Please design the nut that holds an exchangeable punch to a press ram. z = 0 is the ram's end face, up positive.

The ram carries an M30 x 1.5 male thread up to z = 9.35, then a 36 rod from z = 12. The punch has a 27 x 5 collar against the end face. Below it is a 20.1 stem with an R2 root, ending in a 20.5 cutting edge that must pass through. An O-ring 20 x 2.5 on the stem should keep the punch in the nut when both are off the ram.

A fixed sleeve with a 43 bore surrounds the nut. It has a roof at z = 10.5 and ends at z = -34. Below z = 6 only two legs are left of it, 28 wide and 44 apart, one on each side of the nut, so front and rear are open. The nut travels 19 down and must stay inside. Pulling the punch out of plate loads the collar with up to 17.7 kN. Users undo the nut with a bar, from the front only. It gets oil and chips. Quantity: 2,000 yearly.

Only the pull of stripping passes through this nut; the cutting force goes straight from ram to punch. Tempered 42CrMo4 bar, turned and zinc plated, keeps thread and bar holes sound through many tool changes.

It is 42 mm across, 0.5 mm a side inside the sleeve, and 23 mm high, from z = -14 to 9. At full travel it is still 1 mm inside the sleeve.

A 9 mm lip carries the collar. Its hole is 21 mm, so the cutting edge passes. The O-ring's room is 24.4 mm wide and 3.2 mm high, which squeezes the 2.5 mm cord into 2.15 mm and also clears the R2 root. The collar bears on the ring from 24.4 to 27 mm, 105 mm²: 17.7 kN / 105 = 169 MPa.

Four 6 mm holes, 6.5 mm deep, sit in the lip, below the thread, so one always comes round to the open front. A relief above the lip lets the thread run out.

The model, in build123d:

```python
"""Punch nut. Here z = 0 is its underside, which is z = -14 from the ram's end face."""

from build123d import *

BREAK = 0.5
PUNCH_D = 20.5
NOSE_THREAD = (30, 1.5)
NUT_D, NUT_H, NUT_LIP = 42, 23, 9
WRENCH_D, WRENCH_DEPTH, WRENCH_Z, WRENCH_ANGLE = 6, 6.5, 4.5, 54
RING_ROOM = 24.4


def turned(*outline):
    """Revolves an outline of (diameter, z) about Z; a third number rounds that corner."""
    with BuildPart() as part:
        with BuildSketch(Plane.XZ) as sketch:
            Polygon(*[(d / 2, z) for d, z, *_ in outline], align=None)
            for d, z, *radius in outline:
                if radius:
                    fillet(sketch.vertices().sort_by_distance((d / 2, z, 0))[0], radius[0])
        revolve(axis=Axis.Z)
    return part.part


def drilled(at, along, d, depth):
    """The room that a 118 degree drill leaves: full size to depth, then its point."""
    return Plane(at, z_dir=along) * turned((0, -1), (d, -1), (d, depth), (0, depth + 0.3 * d))


def round_holes(d, z, start):
    """Mouths and ways in of four radial holes."""
    ways = [Vector(1, 0, 0).rotate(Axis.Z, start + 90 * k) for k in range(4)]
    return [(way * d / 2 + Vector(0, 0, z), -way) for way in ways]


NUT_OUT = [(NUT_D - 1, NUT_H), (NUT_D, NUT_H - BREAK), (NUT_D, BREAK), (NUT_D - 1, 0)]
NUT_IN = [(NOSE_THREAD[0], NUT_H), (NOSE_THREAD[0], NUT_LIP), (RING_ROOM, NUT_LIP), (RING_ROOM, NUT_LIP - 3.2), (PUNCH_D + 0.5, NUT_LIP - 3.2), (PUNCH_D + 0.5, 0)]
WRENCH_HOLES = [(*hole, WRENCH_D, WRENCH_DEPTH) for hole in round_holes(NUT_D, WRENCH_Z, WRENCH_ANGLE)]
NUT_RELIEF = (NOSE_THREAD[0] + 0.5, 3.15)


def band(inner, outer, z, height):
    return turned((inner, z), (outer, z), (outer, z + height), (inner, z + height))


with BuildPart() as nut:
    add(turned(*NUT_OUT, *NUT_IN[::-1]))
    add(band(RING_ROOM, NUT_RELIEF[0], NUT_LIP, NUT_RELIEF[1]), mode=Mode.SUBTRACT)
    add([drilled(*hole) for hole in WRENCH_HOLES], mode=Mode.SUBTRACT)

result = nut.part
```
